At the rear of a water-cooled spindle, two 42×12 mm bearings need a housing in which their outer rings can slide. The datum is the rear face of the aluminium body (bore 79.95 mm); minus is forwards. The bearings lie from −16 to +8 mm. Springs and a washer fill the 5 mm ahead of them and push with 390 N. Coil ends with a 54 mm bore reach back to −20 mm, and a 48 mm rotor disc to −26.5 mm. A cap with a 74 mm recess closes against the piece at +6 mm, inside a 101 mm sleeve. Six M5 screws and two 4 mm water passages cross on a 91 mm circle, sealed by O-rings on both faces. Three leads pass at 32 mm radius. A cover fixes with three M3 screws on a 49 mm circle. An M4 set screw comes in at −5 mm, its tip 36 mm from the axis. Seen from the rear and anticlockwise from the top, the water passages lie at 0° and 180°, the M5 screws every 60° from 30°, the cover's screws every 120° from 0°, the set screw at 57° and the leads at 300°. 1,500 a year.

The bearings must slide but not rattle, hot or cold. Steel C45 grows with their rings; aluminium would add 11×10⁻⁶ × 42 × 40 = 0.018 mm at 40 K and nearly double the 0.02 mm of play I give the 42.02 mm bore. Water crosses the flange, so it is nickel-plated.

After turning, bore, spigot and flange are ground in one holding, which sets the bearings true to the body. The spigot, 79.98 mm, is shrunk in with 0.03 mm of grip. At 40 K the aluminium outgrows it by 11×10⁻⁶ × 80 × 40 = 0.035 mm, so hot the grip can go; the six M5 screws, at some 5 kN each, then hold the flange by friction with 0.15 × 30 = 4.5 kN, many times the bearings' load. The flange, 100.6 mm wide and 6 mm thick, is clamped by the M5 screws, and a 4.5 mm pocket takes the set screw.

In front, a lip of 32 mm bore and 3 mm thickness carries the springs. The nose around it tapers from 54 to 46 mm, so it reaches inside the coil ends without touching them. Behind, a 73.94 mm register centres the cap. The leads get a 7 mm hole.

The part in OpenSCAD (millimetres):

```openscad
// Bearing seat. Its spigot is tight in the body's bore, and the rear screws clamp its flange between body and cap.
// z runs rearward from the nose's front end; the body's rear face, the brief's datum, is at z = 24.

$fn = 180;
eps = 0.01;

EDGE = 0.5;
RELIEF_W = 2;  // grinding reliefs
RELIEF_DEPTH = 0.5;
STATOR_SHRINK = 0.05;
SEAT_SHRINK = 0.03;
SLIP = 0.03;
FLOAT_PLAY = 0.02;
PITCH = 0.5;  // M3
CORE = 2.5;   // M3
CLEAR = 5.5;  // M5
TAP_ROOM = 3;
DRILL_POINT = 140;
JACKET_L = 184;
CAP_X = 30.5;
CAP_L = 15.5;
NOSE_L = 37;
FLANGE_L = 11;
HOUSING_X = CAP_X + CAP_L;
SPIGOT_Z = NOSE_L + FLANGE_L;
BODY_X = HOUSING_X + SPIGOT_Z;
REAR_X = BODY_X + JACKET_L;
STATOR_D = 80;
BACK_D = 42;
BACK_W = 12;
BACK_FLOAT = 1;
SEAT_TIP_D = 46;
SEAT_NOSE_D = 54;
SEAT_NOSE_L = 11;
SEAT_SPIGOT_L = 13;
SEAT_FLANGE_D = 100.6;
SEAT_FLANGE_L = 6;
REGISTER_D = 74;
REGISTER_L = 3;
SEAT_LIP_D = 32;
SPRING_ROOM = 3;
WASHER_T = 2;
LEAD_HOLE = 7;
LEAD_R = 32;
LEAD_ANGLE = 300;
SEAT_FLANGE_Z = SEAT_NOSE_L + SEAT_SPIGOT_L;
REGISTER_Z = SEAT_FLANGE_Z + SEAT_FLANGE_L;
SEAT_L = REGISTER_Z + REGISTER_L;
COVER_X = REAR_X + REGISTER_L;
SEAT_X = COVER_X - SEAT_L;
KEEPER_X = COVER_X - BACK_FLOAT;
BACK_X = KEEPER_X - 2 * BACK_W;
SPRING_X = BACK_X - WASHER_T - SPRING_ROOM;
SEAT_LIP_L = SPRING_X - SEAT_X;
WATER_D = 4;
STATOR_SEAT_D = STATOR_D - STATOR_SHRINK;
SEAT_D = STATOR_SEAT_D + SEAT_SHRINK;
REAR_CIRCLE = [91, 6, 30];
COVER_CIRCLE = [49, 3, 0];
COVER_SCREW = 3;
COVER_TAP = 6.5;
WATER_CIRCLE = [REAR_CIRCLE[0], 2, 0];
SET_Z = 173;
SET_ANGLE = 57;
SET_POCKET = 4.5;
SET_TIP_R = 36;

// Solid of revolution, through [diameter, z] corners.
module turned(corners) {
    rotate_extrude()
        polygon([for (c = corners) [c[0] / 2, c[1]]]);
}

// Children on a [pitch diameter, count, start angle] circle.
module on_circle(pattern) {
    for (i = [0 : pattern[1] - 1])
        rotate([0, 0, pattern[2] + i * 360 / pattern[1]])
            translate([pattern[0] / 2, 0, 0])
                children();
}

module through_hole(d) {
    translate([0, 0, -eps])
        cylinder(d = d, h = SEAT_L + 2 * eps);
}

// Blind hole with the drill's point, tapped at the mouth.
module tap(size, depth) {
    drilled = depth + TAP_ROOM * PITCH;
    turned([
        [0, eps], [size, eps], [size, -depth], [CORE, -depth], [CORE, -drilled],
        [0, -drilled - CORE / 2 / tan(DRILL_POINT / 2)]
    ]);
}

module seat_body() {
    register = REGISTER_D - 2 * SLIP;
    relief = STATOR_D - 2 * RELIEF_DEPTH;
    bore = BACK_D + FLOAT_PLAY;
    bore_relief = BACK_D + 2 * RELIEF_DEPTH;
    turned([
        // nose, spigot, flange and register
        [SEAT_LIP_D, 0],
        [SEAT_TIP_D, 0],
        [SEAT_NOSE_D, SEAT_NOSE_L],
        [SEAT_D - 2 * EDGE, SEAT_NOSE_L],
        [SEAT_D, SEAT_NOSE_L + EDGE],
        [SEAT_D, SEAT_FLANGE_Z - RELIEF_W],
        [relief, SEAT_FLANGE_Z - RELIEF_W],
        [relief, SEAT_FLANGE_Z],
        [SEAT_FLANGE_D, SEAT_FLANGE_Z],
        [SEAT_FLANGE_D, REGISTER_Z],
        [register, REGISTER_Z],
        [register, SEAT_L - EDGE],
        [register - 2 * EDGE, SEAT_L],
        // bearing bore and lip
        [bore + 2 * EDGE, SEAT_L],
        [bore, SEAT_L - EDGE],
        [bore, SEAT_LIP_L + RELIEF_W],
        [bore_relief, SEAT_LIP_L + RELIEF_W],
        [bore_relief, SEAT_LIP_L],
        [SEAT_LIP_D, SEAT_LIP_L]
    ]);
}

module seat() {
    difference() {
        seat_body();
        on_circle(REAR_CIRCLE)
            through_hole(CLEAR);
        on_circle(WATER_CIRCLE)
            through_hole(WATER_D);
        translate([0, 0, SEAT_L])
            on_circle(COVER_CIRCLE)
                tap(COVER_SCREW, COVER_TAP);
        on_circle([2 * LEAD_R, 1, LEAD_ANGLE])
            through_hole(LEAD_HOLE);
        // set screw pocket
        rotate([0, 0, SET_ANGLE])
            translate([SET_TIP_R, 0, BODY_X + SET_Z - SEAT_X])
                rotate([0, 90, 0])
                    cylinder(d = SET_POCKET, h = SEAT_D / 2 - SET_TIP_R + eps);
    }
}

seat();
```
